- Purpose: protect the lead of a steering servo where it leaves the case, and keep tugs on it away from the solder joints.
- Lead: flat ribbon of three wires, each 1.2 mm across, 3.6 mm wide in all. The part is pushed over its free end before soldering.
- Case wall: 1.2 mm thick, with a notch 6 mm wide and 2.8 mm high. The notch is open at the top until a flat-edged second case piece closes it. Its centre is the datum.
- Inside, the circuit board ends 3.2 mm from the wall, and the case floor is 2.4 mm below the datum.
- Outside, stay within 4 mm of the wall and no higher than the notch, so the servo can be tilted into its chassis.
- Dust, damp, repeated bending of the lead. Yearly need: 200,000.

A soft piece can fill the notch, grip the wires and bend with them, so this is a TPE moulding that needs no fastener.

The neck fills the 6 mm width and is 3.3 mm high in a 2.8 mm notch. Closing the case squeezes it by 0.5 mm. A flange 0.9 mm thick on each side of the wall stops it being pulled in or out. The flanges reach past the notch at the sides and below but end flush at the top, where the second case piece comes down.

The slot for the ribbon is 3.6 × 1.0 mm, 0.2 mm tight on the wires. How hard a tug that grip holds is to be tested.

Outside, a tapered nose 2.6 mm long spreads the bend, so the wires do not fold at the wall. It ends 3.6 mm from the case.

The part in build123d (millimetres):

```python
"""Strain relief. Its origin is the middle of its slot, in the middle of the case wall. The flanges reach out at the sides and below."""

from build123d import *

WALL = 1.2
SEAT_PLAY = 0.1
RELIEF_W, RELIEF_H, RELIEF_FLANGE, RELIEF_SILL, RELIEF_NOSE_L = 6, 2.8, 0.9, 0.5, 2.6
RELIEF_SQUEEZE, RIBBON_SQUEEZE = 0.5, 0.2  # the case pinches the neck, and the slot grips the ribbon
WIRE_D = 1.2

half = WALL / 2 + SEAT_PLAY
with BuildPart() as relief:
    Box(2 * half, RELIEF_W, RELIEF_H + RELIEF_SQUEEZE)
    for way in (1, -1):
        with BuildSketch(Plane.YZ.offset(way * half)):
            with Locations((0, -RELIEF_SILL / 2)):
                RectangleRounded(RELIEF_W + 2 * RELIEF_FLANGE, RELIEF_H + RELIEF_SILL, 0.5)
        extrude(amount=way * RELIEF_FLANGE)
    with BuildSketch(Plane.YZ.offset(half + RELIEF_FLANGE)):
        RectangleRounded(RELIEF_W, RELIEF_H - 2 * SEAT_PLAY, 1)
    extrude(amount=RELIEF_NOSE_L, taper=3)
    with BuildSketch(Plane.YZ):
        SlotOverall(3 * WIRE_D, WIRE_D - RIBBON_SQUEEZE)
    extrude(amount=2 * RELIEF_NOSE_L, both=True, mode=Mode.SUBTRACT)

result = relief.part
```
